- Surrounds a thruster's propeller, guides the water and guards the blades.
- Datum: the inlet plane, positive along the flow.
- Propeller: 108.6 mm across; its hub runs from 14 to 44 mm.
- Held by a three-armed spider inside it. The arms' ends lie on a 109.94 mm circle, 120° apart, with radial M3 threads at 6 mm.
- Some thrusters sit in a foam tunnel 128 mm across, and the piece is pushed in and out along that tunnel.
- Load: up to half the thrust, 65 N along the axis, and knocks against quay walls.
- Sea water, beside stainless screws.
- Needed: 48 a year.

The blades need a round, close wall, so this is a turned ring of 6061-T6, cut from thick tube to save swarf and anodised against the sea. The 110 mm bore leaves 0.7 mm at the blade tips and fits over the spider's arms. The ring is 55 mm long and covers the whole hub.

The outside is 118 mm for the first 12 mm, where the screws sit. The wall there is 4 mm, so the countersunk M3 heads lie flush and keep about 2 mm of metal under them. Flush heads matter because the ring slides along a tunnel with only 5 mm to spare on each side. Behind the band the outside tapers to 115 mm, which leaves 2.5 mm at the outlet. Both inlet edges are rounded to 1.5 mm.

CAD program (FreeCAD, mm):

```python
"""Duct."""

import math
import FreeCAD as App
import Part
from FreeCAD import Vector

CLEAR = {2: 2.2, 2.5: 2.7, 3: 3.4, 4: 4.5, 5: 5.5, 6: 6.6, 8: 9, 10: 11}  # clearance holes
SUNK = 2.24  # ISO 10642 head over thread diameter
LEAD_IN = 0.5
DUCT_D, DUCT_EXIT_D, DUCT_BORE, DUCT_L, DUCT_BAND = 118, 115, 110, 55, 12
SPIDER_Z = 1
SPIDER_T = 10
SPIDER_ARMS = 3
EDGE_R = 1.5


def half_section():
    """The half section of the duct, with its rounded and broken corners."""
    ri, ro = DUCT_BORE / 2, DUCT_D / 2
    r = EDGE_R
    m = r * math.sqrt(0.5)
    band = Vector(ro, 0, DUCT_BAND)
    corner = Vector(DUCT_EXIT_D / 2, 0, DUCT_L)
    taper_end = corner + (band - corner).normalize() * LEAD_IN

    inner_arc = Part.Arc(Vector(ri, 0, r), Vector(ri + r - m, 0, r - m), Vector(ri + r, 0, 0))
    outer_arc = Part.Arc(Vector(ro - r, 0, 0), Vector(ro - r + m, 0, r - m), Vector(ro, 0, r))
    bottom = Part.LineSegment(Vector(ri + r, 0, 0), Vector(ro - r, 0, 0))
    points = [
        Vector(ro, 0, r),
        band,
        taper_end,
        corner - Vector(LEAD_IN, 0, 0),
        Vector(ri + LEAD_IN, 0, DUCT_L),
        Vector(ri, 0, DUCT_L - LEAD_IN),
        Vector(ri, 0, r),
    ]
    sides = [Part.LineSegment(a, b).toShape() for a, b in zip(points, points[1:])]
    return Part.Face(Part.Wire([inner_arc.toShape(), bottom.toShape(), outer_arc.toShape()] + sides))


def sunk(radius, z, screw, depth):
    """The room of a countersunk hole that is drilled along x toward the z axis."""
    d, sink = CLEAR[screw], SUNK * screw
    over = 1  # the countersink runs on past the outer face
    profile = Part.makePolygon([
        Vector(radius + over, 0, z),
        Vector(radius + over, 0, z + sink / 2 + over),
        Vector(radius - (sink - d) / 2, 0, z + d / 2),
        Vector(radius - depth, 0, z + d / 2),
        Vector(radius - depth, 0, z),
        Vector(radius + over, 0, z),
    ])
    return Part.Face(profile).revolve(Vector(0, 0, z), Vector(1, 0, 0), 360)


ARM_ANGLES = [k * 360 / SPIDER_ARMS for k in range(SPIDER_ARMS)]

part = half_section().revolve(Vector(0, 0, 0), Vector(0, 0, 1), 360)
hole = sunk(DUCT_D / 2, SPIDER_Z + SPIDER_T / 2, 3, (DUCT_D - DUCT_BORE) / 2 + 1)
for a in ARM_ANGLES:
    part = part.cut(hole.rotated(Vector(0, 0, 0), Vector(0, 0, 1), a))

result = part.removeSplitter()
Part.show(result)
```
